A thick cable conduit has to be held clear of a robot's column in two places. One bracket design should serve both.

- The column offers a flat pad with two M8 threads, 36 mm apart, side by side.
- The conduit's centre must lie 116 mm out from the pad and run parallel to it. In one place it passes about 10 mm below the line of the M8 screws, in the other about 80 mm above it. These heights are given with the screws level. On the robot the first place is turned a quarter, so that its screws stand one above the other and the conduit runs upright; the second leans by 20 degrees.
- The bought clamp has a foot 114 × 24 mm with two M8 screws 96 mm apart, in a row square to the conduit. The conduit's centre is 45 mm above the foot.
- The conduit moves with the robot: allow 200 N in any direction.
- Coolant, chips, and hands during service.
- 600 a year.

The two heights differ by about twice the clamp's own height. So one flat shelf can do both jobs, with the clamp hung under it in one place and stood on top in the other.

That makes a plain angle with a single bend, laser-cut from 5 mm S355, bent and powder-coated. Its leg has two 9 mm holes for the pad. The shelf's top lies 38 mm above them, which puts the conduit 12 mm below the screws or 83 mm above.

The shelf reaches 180 mm out and is 64 mm wide. The clamp's two 9 mm holes lie at 68 and 164 mm, centred on 116, and nuts go on the far side. The upper conduit lies 143 mm from the screws. With 200 N in the worst direction there, the weakest line is the leg across its two holes, where 46 mm of width is left: about 150 MPa. The inside bend radius is 7.5 mm, one and a half times the thickness. Edges are tumbled for the hands.

CAD program (CadQuery, mm):

```python
"""Column bracket."""

import cadquery as cq

CLEARANCE = {8: 9}
SHELF_REACH = 116
SHELF_HIGH = 38
BRACKET_T = 5

reach = SHELF_REACH + 64
width = 64
r = 1.5 * BRACKET_T

sides = [
    (0, -14),
    (0, SHELF_HIGH),
    (reach, SHELF_HIGH),
    (reach, SHELF_HIGH - BRACKET_T),
    (BRACKET_T, SHELF_HIGH - BRACKET_T),
    (BRACKET_T, -14),
]

piece = (
    cq.Workplane("XZ")
    .polyline(sides)
    .close()
    .extrude(width / 2, both=True)
    .edges(cq.selectors.NearestToPointSelector((0, 0, SHELF_HIGH)))
    .fillet(r + BRACKET_T)
    .edges(cq.selectors.NearestToPointSelector((BRACKET_T, 0, SHELF_HIGH - BRACKET_T)))
    .fillet(r)
)

# casting
piece = (
    piece.copyWorkplane(cq.Workplane("YZ", origin=(BRACKET_T, 0, 0)))
    .rarray(36, 1, 2, 1)
    .hole(CLEARANCE[8])
)

# conduit clamp
piece = (
    piece.copyWorkplane(cq.Workplane("XY", origin=(SHELF_REACH, 0, SHELF_HIGH)))
    .rarray(96, 1, 2, 1)
    .hole(CLEARANCE[8])
)

result = piece
```
